Where a live 15 V lift rod, 12 mm across, passes through a vacuum chamber's 3 mm steel floor, this part keeps it off the metal and keeps spills out of the air cylinder below. Heights are from the floor's underside. The floor's hole is 18.3 mm. A flat ring seal, 18 x 24 x 1.5 mm, lies against the underside. A return spring, 27.6 mm inside and 32 outside, pushes up on the part with at least 70 N and needs its upper seat at −3.8 mm. The piston must be stopped at −20 mm, with up to 302 N. Above the floor a cap with a 20 mm bore rides on the rod: its ceiling is at +21.5 mm when down, and its skirt ends at +18.5 mm when up. Chamber vacuum must pass down to the piston. Each machine has two; make 4,000 a year.

One turned piece of acetal can insulate the rod, seat the spring and stop the piston. Acetal doesn't mind brine and needs no coating.

The neck is 18 mm across to fit the floor's hole. It ends at +20 mm, 17 mm above the floor's top face. There it clears the cap's ceiling by 1.5 mm with the rod down, and is still overlapped by the skirt by 1.5 mm with the rod up, so splashes never meet an open bore.

The bore is 13 mm. The 0.5 mm gap around the rod is the air passage to the piston. A 4 mm cross hole through both walls of the sleeve, at −12 mm, keeps this passage open when the piston meets the sleeve's flat end. Without the hole, vacuum trapped around the sleeve could hold the piston up with about 250 N after the chamber has filled with air, against some 90 N from the return spring.

A 34 mm collar lies between the seal and the spring. Its upper face sits at −1.3 mm, which squeezes the 1.5 mm seal by 13 %, and the spring holds it there without fasteners. Below the collar, a 26 mm sleeve centres the spring and ends at −20 mm as the piston's stop. At 302 N it carries less than 1 MPa. A rim on the collar's upper face, 26 mm inside, 34 mm outside and 1.3 mm high, takes that load to the floor around the seal, also at less than 1 MPa. Through the soft seal alone, at about 1.5 MPa, the guide would give way and the piston would pass −20 mm by roughly 0.2 to 0.5 mm. The squeezed seal spreads to about 25 mm across, so it stays clear of the rim.

The part in FreeCAD (millimetres):

```python
"""Rod guide. Insulates the rod, seats the spring and stops the piston. Its neck stands high above any spill; the chamber's vacuum passes along its loose bore."""

import FreeCAD as App
import Part
from FreeCAD import Vector

STROKE = 8
CUP_DEPTH = 38
PISTON_H = 10
GUIDE_D, GUIDE_BORE, GUIDE_COLLAR, GUIDE_SLEEVE, GUIDE_TOP = 18, 13, (34, 2.5), 26, 20
GUIDE_SEAT = 1.3
GUIDE_RIM = 26  # inside of the collar's rim, which bears on the floor around the seal
GUIDE_VENT = (4, -12)  # cross hole, size and height: lets air past when the piston shuts the sleeve's end
PISTON_TOP, SPRING_TOP = CUP_DEPTH - PISTON_H, GUIDE_SEAT + GUIDE_COLLAR[1]


def turned(*points):
    """A round body about z from its (radius, z) outline."""
    outline = Part.makePolygon([Vector(x, 0, z) for x, z in points + points[:1]])
    return Part.Face(outline).revolve(Vector(0, 0, 0), Vector(0, 0, 1), 360)


r, collar, sleeve, end = GUIDE_D / 2, GUIDE_COLLAR[0] / 2, GUIDE_SLEEVE / 2, STROKE - PISTON_TOP

result = turned((GUIDE_BORE / 2, end), (sleeve, end), (sleeve, -SPRING_TOP), (collar, -SPRING_TOP), (collar, 0), (GUIDE_RIM / 2, 0), (GUIDE_RIM / 2, -GUIDE_SEAT), (r, -GUIDE_SEAT),
                (r, GUIDE_TOP - 1), (r - 1, GUIDE_TOP), (GUIDE_BORE / 2, GUIDE_TOP))
result = result.cut(Part.makeCylinder(GUIDE_VENT[0] / 2, 2 * GUIDE_SLEEVE, Vector(-GUIDE_SLEEVE, 0, GUIDE_VENT[1]), Vector(1, 0, 0)))
Part.show(result)
```
